The lower part of a laser engraver's head needs a sleeve round the lens barrel, between a deck plate above and a moulded light shield below, 27 mm apart. It continues the outline of the extruded housing above the deck: 60 mm wide, flat at the back 35 mm behind the laser axis, and coming to a shallow ridge 30 mm in front. Four M2.5 screws at 23 mm to each side and 17 mm before and behind the axis pass up through it and clamp the whole stack; a slide plate on its back is held by two M3 screws, 16 mm to each side and 12 mm above the lower edge, and inside, a sensor reaches to 31.3 mm behind the axis. The head weighs 0.7 kg and reverses at 8 m/s². We use 3,000 a year.

Since the outline must match an extruded housing, the sleeve is a short length of that same 6063 section. It needs no die of its own, and the two surfaces line up. Both ends are faced to a height of 27 mm, because the screws clamp the stack through them and any tilt would turn the back out of line with the slide plate.

The side and front walls are 2 mm. The back is 3 mm, which gives the M3 screws six turns of thread and still passes the sensor by 0.7 mm. Reversing loads the head with only 0.7 x 8 = 6 N.

The section's four screw ports are 5.6 mm across. Here they are drilled out to 2.9 mm, so that the M2.5 screws pass freely and pull on the housing's threads above. Tumbling takes the burrs off the cut ends before anodising.

CAD program (CadQuery, mm):

```python
"""Module skirt."""

from math import hypot
import cadquery as cq

SIDES = (-1, 1)
MODULE_HALF, RIDGE, CHEEK, BACK, MODULE_WALL, BACK_WALL = 30, -30, -23, 35, 2, 3
SKIRT_H = 27
MODULE_PORTS = [(kx * 23, ky * 17) for kx in SIDES for ky in SIDES]
DOVE_SCREWS = [(k * 16, z) for z in (12, 52) for k in SIDES]
PITCH = {2: 0.4, 2.5: 0.45, 3: 0.5, 4: 0.7, 5: 0.8, 6: 1}
CLEAR = {2: 2.4, 2.5: 2.9, 3: 3.4, 4: 4.5, 5: 5.5}


def span(x0, x1, y0, y1):
    """A block of the skirt's height between these limits."""
    return (
        cq.Workplane("XY")
        .center((x0 + x1) / 2, (y0 + y1) / 2)
        .rect(abs(x1 - x0), abs(y1 - y0))
        .extrude(SKIRT_H)
    )


def prow(inset, rear):
    """The module's outline, drawn in by inset, with its back at rear."""
    slope = (CHEEK - RIDGE) / MODULE_HALF
    half, tip = MODULE_HALF - inset, RIDGE + inset * hypot(1, slope)
    return [(0, tip), (half, tip + half * slope), (half, rear), (-half, rear), (-half, tip + half * slope)]


def make_module_skirt():
    skirt = cq.Workplane("XY").polyline(prow(0, BACK)).close().extrude(SKIRT_H).edges("|Z").fillet(0.6)
    skirt = skirt.cut(
        cq.Workplane("XY").polyline(prow(MODULE_WALL, BACK - BACK_WALL)).close().extrude(SKIRT_H)
    )

    # screw channels, each on a rib from the side wall and slit toward the middle
    skirt = skirt.union(cq.Workplane("XY").pushPoints(MODULE_PORTS).circle(5.6 / 2).extrude(SKIRT_H))
    slit = (2.5 - PITCH[2.5]) / 2
    for x, y in MODULE_PORTS:
        side = x / abs(x)
        skirt = skirt.union(span(x, side * (MODULE_HALF - 1), y - 1.5, y + 1.5))
        skirt = skirt.cut(span(x, x - side * 4.5, y - slit / 2, y + slit / 2))
    skirt = skirt.cut(cq.Workplane("XY").pushPoints(MODULE_PORTS).circle(CLEAR[2.5] / 2).extrude(SKIRT_H))

    # tapped M3 holes through the back wall
    return skirt.cut(
        cq.Workplane("XZ", origin=(0, BACK, 0)).pushPoints(DOVE_SCREWS[:2]).circle(3 / 2).extrude(BACK_WALL)
    )


result = make_module_skirt()
```
